A gearmotor rides on the shaft end of its own pinion, which has its own bearings. Something must stop the motor from spinning, and that something is also our torque sensor: a 7 x 5 mm foil bridge has to read up to 9.1 N m on it, either way.

Zero is the motor's axis in its front face. The motor has a 16 mm pilot, 2 high, four M3 threads on a 23 mm circle and an 8 mm shaft. It is a right-angle one: its body, 29 mm across, runs toward the anchor and past it, 0.5 mm behind the plane of that face. The anchor is a flat face 5.5 mm in front of the motor's face, with two M3 clearance holes 52 from the axis, 7 to each side; their screws come from the far side. The same flat runs back over the motor, so only the anchored end may touch it. There is 27 mm of width, and the room ends 13.5 mm behind the axis, in corners of 6.5 mm radius.

Indoor use, long life under reversing load. We build two a year.

The arm has to hold the motor's torque, and I want the strain to follow it without upset from small misalignments. So I taper it from the motor's seat to a slim neck, 3.5 mm wide, just before the foot. The neck works nearly as a hinge, and the bending moment falls from 9.1 N m at the motor to nothing where the neck begins, 37 mm from the axis. By the neck's far end it has grown to 1.2 N m the other way. The side force behind this, 9.1 N m over 37 mm or about 245 N, passes through the motor's output bearing, so the gearhead must be bought to carry it.

The taper keeps the stress fairly even. At the bridge the section is 7.7 high and 5 thick: about 3.4 N m on 49 mm³, or 69 MPa. In 7075-T6 that is a strong signal at a seventh of yield. The neck's far end is stressed most: 1.2 N m on 10.5 mm³, or about 115 MPa, and a little more in the fillet. That is still below the alloy's fatigue strength of about 160 MPa, which suits reversing load. The bridge lies on the taper's flank, and the 5 mm thickness matches its width.

The seat is 25 mm square with sunk screws. The foot has a pad 0.5 high, so everything else clears the flat. I mill it from plate, with radii of 3 to 10 mm where sections change.

The model, in build123d:

```python
"""Elbow torque arm."""

import math
from typing import NamedTuple
from build123d import *

Y = Vector(0, 1, 0)
Z = Vector(0, 0, 1)


def facing(at, way, along=None):
    """A place whose z points that way."""
    return Location(Plane(origin=at, z_dir=way, x_dir=along))


def polar(radius, angle):
    return radius * math.cos(math.radians(angle)), radius * math.sin(math.radians(angle))


def circle_of(diameter, count, z=0, first=45):
    return [Pos(*polar(diameter / 2, first + 360 * k / count), z) for k in range(count)]


class Screws(NamedTuple):
    """A set of like screws; each spot is the seat of a head, its z out of the work."""
    head: str
    m: float
    length: float
    spots: list

    def at(self, place):
        return self._replace(spots=[place * spot for spot in self.spots])


class Bearing(NamedTuple):
    code: str
    bore: float
    outside: float
    width: float

    @property
    def seat(self):
        """The housing's bore, N7."""
        return self.outside - (0.01 if self.outside < 20 else 0.02)


class Motor(NamedTuple):
    """A gearmotor; (diameter, length) of its sections, from the gearhead to the encoder."""
    name: str
    sections: tuple
    head: float  # side of the right-angle head, 0 if straight
    pilot: tuple
    thread: float
    circle: float
    shaft: float
    seat: float  # from the face to the shaft's shoulder
    reach: float  # and to its end
    plug: float  # bearing of the plug about the encoder
    release: tuple = ()  # bearing and length of the lever that frees its brake


class TorqueArm(NamedTuple):
    """Keeps a gearmotor that rides in its pinion from turning. It tapers to a slim neck, and bends with the pinion's torque alone."""
    motor: Motor
    thick: float
    lift: float  # the foot's pad
    head: float  # half the side of the motor's seat
    root: float  # half the taper's root
    neck: tuple  # from, to, half its height
    foot: tuple  # end, half its width
    motor_screw: float

    @property
    def screws(self):
        return motor_screws(self.motor, self.motor_screw, self.thick)

    @property
    def gauge(self):
        """On the taper's flank."""
        start, end = Vector(self.head, self.root, self.thick / 2), Vector(self.neck[0], self.neck[2], self.thick / 2)
        along = (end - start).normalized()
        return facing(start + along * GAUGE_OUT, Z.cross(along), along)


class Gear(NamedTuple):
    module: float
    teeth: int
    face: float
    bore: float = 0
    hub: float = 0  # behind the teeth; it lengthens the key
    nose: float = 0  # ahead of them

    @property
    def pitch(self):
        return self.module * self.teeth / 2

    @property
    def tip(self):
        return self.pitch + self.module


CAP = "Cap screw"
PITCH = {2: 0.4, 2.5: 0.45, 3: 0.5, 4: 0.7, 5: 0.8, 6: 1}
CLEARANCE = {2: 2.4, 2.5: 2.9, 3: 3.4, 4: 4.5, 5: 5.5, 6: 6.6}
COUNTERBORE = {2: 4.3, 2.5: 5, 3: 6, 4: 7.5, 5: 9, 6: 11}
LEAD_IN = 0.4
B6805 = Bearing("6805", 25, 37, 7)
GAUGE_OUT = 11
ELBOW_MOTOR = Motor("Elbow motor", ((29, 33), (28.5, 47), (24, 8)), 30, (16, 2), 3, 23, 8, 3, 26, 60)
ELBOW_ARM = TorqueArm(ELBOW_MOTOR, 5, 0.5, 12.5, 5.5, (37, 45, 1.75), (57, 11), 8)
ELBOW_WHEEL, ELBOW_PINION = Gear(1.5, 30, 8, 6), Gear(1.5, 17, 9, 8, 5.5, 5.3)
ELBOW_MESH = ELBOW_WHEEL.pitch + ELBOW_PINION.pitch
HEAD_SUNK = 0.2


def motor_screws(motor, length, plate):
    """Sunk flush in the gear side of a plate of that thickness."""
    return Screws(CAP, motor.thread, length, circle_of(motor.circle, 4, plate - motor.thread - HEAD_SUNK))


CHEEK_IN = -97
CHEEK_T = B6805.width + 1
CHEEK_POCKET = 2
CHEEK_OUT = CHEEK_IN - CHEEK_T
ELBOW_SEAT = facing((0, CHEEK_OUT, ELBOW_MESH), -Y, Z)  # on the pinion's axis, in the outer face of the 8 mm plate that holds its bearing; measured from the elbow's centre
ELBOW_FACE = facing((0, CHEEK_IN - CHEEK_POCKET + ELBOW_ARM.lift + ELBOW_ARM.thick, ELBOW_MESH), -Y, Z)
ELBOW_FOOT = Screws(CAP, 3, 8, [ELBOW_SEAT * Pos(52, y, -3 - HEAD_SUNK) for y in (-7, 7)])
DOWN = (Align.CENTER, Align.CENTER, Align.MAX)


def outline(plane, corners):
    """A sketch through corners (u, v), or (u, v, radius) where rounded."""
    arcs = []
    for before, corner, after in zip(corners[-1:] + corners[:-1], corners, corners[1:] + corners[:1]):
        p, radius = Vector(corner[:2]), sum(corner[2:])
        a, b = (Vector(before[:2]) - p).normalized(), (Vector(after[:2]) - p).normalized()
        half = math.radians(a.get_angle(b)) / 2
        reach = radius / math.tan(half)
        arcs.append((p + a * reach, p + (a + b).normalized() * (radius / math.sin(half) - radius), p + b * reach))
    with BuildSketch(plane) as sketch:
        with BuildLine():
            for (start, middle, end), following in zip(arcs, arcs[1:] + arcs[:1]):
                if start != end:
                    ThreePointArc(start, middle, end)
                if end != following[0]:
                    Line(end, following[0])
        make_face()
    return sketch.sketch


def about_x(half):
    return [(x, -y, *radius) for x, y, *radius in half] + half[::-1]


def rectangle(plane, u0, u1, v0, v1, radius=0):
    return outline(plane, [(u0, v0, radius), (u1, v0, radius), (u1, v1, radius), (u0, v1, radius)])


def holes(spots, d, depth):
    with Locations(*spots):
        Cylinder(d / 2, depth, align=DOWN, mode=Mode.SUBTRACT)


def seat(spot, d, depth):
    """A fitted bore with its lead-in."""
    with Locations(spot):
        Cylinder(d / 2, depth, align=DOWN, mode=Mode.SUBTRACT)
        Cone(d / 2 - LEAD_IN, d / 2 + LEAD_IN, 2 * LEAD_IN, align=DOWN, mode=Mode.SUBTRACT)


def clear(screws, sunk=0):
    """Clearance holes; sunk: a counterbore's depth, or True for one that hides the head."""
    sunk = screws.m + HEAD_SUNK if sunk is True else sunk
    holes(screws.spots, CLEARANCE[screws.m], screws.length)
    if sunk:
        holes([spot * Pos(0, 0, sunk) for spot in screws.spots], COUNTERBORE[screws.m], sunk)


def tap(screws, beyond=None):
    """Threads that run four pitches, or this far, beyond the screws' tips."""
    holes([spot * Pos(0, 0, 1) for spot in screws.spots], screws.m, 1 + screws.length + (beyond or 4 * PITCH[screws.m]))


def motor_seat(place, motor, screws, through):
    """Pilot bore, shaft hole and sunk screws for a motor on the face at place."""
    face = place * Rot(180, 0, 0)
    seat(face, motor.pilot[0], motor.pilot[1] + 0.5)
    holes([face], motor.shaft + 7, through)
    clear(screws.at(place), sunk=True)


def torque_arm(arm):
    (start, end, neck), (tip, foot) = arm.neck, arm.foot
    half = [(-arm.head, arm.head, 4), (arm.head, arm.head, 3), (arm.head, arm.root, 3.2), (start, neck, 10), (end, neck, 3.2), (end, foot, 2), (tip, foot, 3)]
    extrude(outline(Plane.XY, about_x(half)), amount=arm.thick)
    extrude(rectangle(Plane.XY.offset(arm.thick), end + 2, tip - 1, 1 - foot, foot - 1, 2), amount=arm.lift)
    motor_seat(Location(), arm.motor, arm.screws, arm.thick)


with BuildPart() as arm:
    torque_arm(ELBOW_ARM)
    tap(ELBOW_FOOT.at(ELBOW_FACE.inverse()))

result = arm.part
```
